- Job: the upright catch on a robot's dragging swivel stop. A dog on the turning frame strikes it and carries its slider to the end of travel.
- Datum: the slider's underside, which rubs on the base, is height 0.
- Slider: 25 mm steel plate with a 40.2 mm through hole for the pin.
- Buffer: a polyurethane sleeve, 39 mm bore, 52 outside and 36 long, sits on the pin from height 35 to 71 and must stay on by its own grip.
- Dog: 56 mm round; its lower end is at height 35 and it reaches well above the buffer.
- Load: 38 kN sideways from either side, spread over the buffer, without yielding.
- The pin must never work loose from the slider.
- Greasy, dusty surroundings under the frame.
- 800 a year.

The blow lands halfway up the buffer, at height 53, which is 28 mm above the slider's top. That bends the pin with 38 kN × 28 mm = 1,060 N m. A solid 40 mm bar has a section modulus of 6.28 cm³, so it sees about 170 MPa. S355 carries that and welds readily to the slider.

The pin is one plain diameter, turned from bar. At 40 mm it drops into the 40.2 hole and stretches the buffer by 1 mm, which holds the sleeve without glue.

It runs from height 2 to height 71. The top is flush with the buffer, so the whole sleeve is backed. The 2 mm left free at the bottom keeps the pin's end and any weld there off the rubbing face. Both ends have a 1 mm chamfer, which leads the sleeve on.

The model, in FreeCAD:

```python
"""Slider pin."""

import FreeCAD as App
import Part
from FreeCAD import Vector

STOP_D = 40
SLIDER_TOP = 71

start = 2
edge = 1

pin = Part.makeCylinder(STOP_D / 2, SLIDER_TOP - start, Vector(0, 0, start))
pin = pin.makeChamfer(edge, [e for e in pin.Edges if isinstance(e.Curve, Part.Circle)])

result = pin
Part.show(result)
```
